A stepper motor drives a roll by a toothed belt outside a machine's side plate. Design the spacer that holds the motor's plate off the side plate.

Take the side plate's outer face as zero. The motor's plate must seat at 90 mm, and the belt runs at 123 mm. The side plate is 20 mm thick, with two M8 threads one above the other, 75 mm apart. The motor's axis lies 65 mm in front of that line, 38 mm above the lower thread.

The motor gives 12 N m on a pulley of 18.5 mm radius, and the belt pulls nearly at right angles to the line of threads, parallel to the side plate. The same two screws should hold motor plate and spacer. 20 a year.

The belt can pull with 12 N m / 18.5 mm = 650 N, at 123 mm from the side plate. That is 80 N m trying to tip the spacer across its narrow side.

One solid bar does the job better than two loose tubes, because it gives both plates a broad flat seat. It is bright S235 bar of 25 by 100 mm, sawn a little long, milled to 90 mm on both sawn faces, which are the seats, drilled in a jig and zinc plated.

The bar tips about its edge, 12.5 mm from the screws, so the two M8 screws share 6.4 kN, or 3.2 kN each. Bending in the bar is about 8 MPa, with the two round screw holes taken off its section.

Two 9 mm holes run right through, 75 mm apart and 12.5 mm from the ends. Long screws pass through them into the side plate.

CAD program (CadQuery, mm):

```python
"""Stepper stool.

x points away from the side plate, whose outer face lies at x = 1430; z points up, with the lower thread at z = 850.
The line of threads lies at y = 0, and the motor toward -y.
"""

import cadquery as cq

CLEAR = {4: 4.5, 5: 5.5, 6: 6.6, 8: 9, 10: 11, 12: 13.5}
PLATE_T = 20
FAR_X = 1410
STEPPER_X = 1520
STOOL_BOLTS_Z = (850, 925)

result = (
    cq.Workplane("YZ", origin=(FAR_X + PLATE_T, 0, 0))
    .center(0, sum(STOOL_BOLTS_Z) / 2)
    .rect(25, STOOL_BOLTS_Z[1] - STOOL_BOLTS_Z[0] + 25)
    .extrude(STEPPER_X - FAR_X - PLATE_T)
    .cut(
        cq.Workplane("YZ", origin=(FAR_X + PLATE_T, 0, 0))
        .pushPoints([(0, z) for z in STOOL_BOLTS_Z])
        .circle(CLEAR[8] / 2)
        .extrude(STEPPER_X - FAR_X - PLATE_T)
    )
)
```
